Between the shoulder and elbow of a small robot arm, this link joins two aluminium end fittings. Each fitting has an 84 mm shoulder and a spigot 76.85 mm in diameter and 20 long, to be bonded inside the link; the shoulders are 224 mm apart. A 4 mm pin, 10 mm from each shoulder, fixes the angle between the fittings while the glue sets. The shoulder's drive can bend the link with 204 N m. The offset forearm twists it with 17 N m, and the base's drive, when the link stands upright, with up to 204 N m. Loose cables run through the middle and need 30 mm. On the outer face, opposite the pins, a flat badge, just under 120 × 22 mm, with corners of 6.5 mm radius and 0.7 mm thick, must lie sunk at mid-length. The arm should be light and stiff; 150 a year.

Bending and twist on a short straight link call for a round tube as wide as the shoulders. Drawn 6061-T6, 84 mm outside with a 4 mm wall, weighs about 0.6 kg. Bent with 204 N m, its ends turn 0.8 mrad to each other; twisted with as much, 1.1 mrad.

Both ends are bored to 77 mm, 21 deep. This trues the drawn bore, leaves a 0.075 mm glue line round each spigot, and lets the shoulders, not the spigot ends, set the length.

The badge lies in a flat milled pocket, 2.2 mm deep along its middle and 0.7 at its long edges, which leaves at least 1.8 mm of wall. Bending stress at the pocket is about 12 MPa, much as at the bored ends, and a twist of 204 N m puts about 11 MPa of shear in its thinnest wall. 6061-T6 yields at about 240 MPa, so the thin spot does no harm. The pin holes are reamed through the opposite wall. The tube is sawn, bored, milled, drilled and then anodised.

The model, in CadQuery:

```python
"""Upper tube."""

import cadquery as cq

UPPER_ARM = 430
UPPER_TUBE = (84, 4)
TUBE_LAP = 20
LAP_CUT = 0.5
LAP_PIN = 4
BELL_L = 25
BADGE = (120, 22, 2.2, 6.5)
BRANCH = 78
UPPER_TUBE_L = UPPER_ARM - 2 * (BRANCH + BELL_L)


def arm_tube(tube, length):
    """Both ends are bored for their spigots.."""
    r, bore, deep, c = tube[0] / 2, tube[0] / 2 - tube[1], TUBE_LAP + 1, 0.5
    seat = bore + LAP_CUT
    return (
        cq.Workplane("XZ")
        .polyline([
            (seat + c, 0), (r, 0), (r, length), (seat + c, length),
            (seat, length - c), (seat, length - deep), (bore, length - deep),
            (bore, deep), (seat, deep), (seat, c),
        ])
        .close()
        .revolve(360, (0, 0), (0, 1))
    )


def lap_pins(tube, length):
    """The holes for the pins that clock the laps, on the arm's far side.."""
    return (
        cq.Workplane("YZ")
        .pushPoints([(0, TUBE_LAP / 2), (0, length - TUBE_LAP / 2)])
        .circle(LAP_PIN / 2)
        .extrude(-(tube[0] / 2 + 1))
    )


d, wall = UPPER_TUBE

# the pocket for the maker's badge
badge = (
    cq.Workplane("YZ", origin=(d / 2 - BADGE[2], 0, UPPER_TUBE_L / 2))
    .rect(BADGE[1], BADGE[0])
    .extrude(wall)
    .edges("|X")
    .fillet(BADGE[3])
)

result = (
    arm_tube(UPPER_TUBE, UPPER_TUBE_L)
    .cut(badge)
    .cut(lap_pins(UPPER_TUBE, UPPER_TUBE_L))
)
```
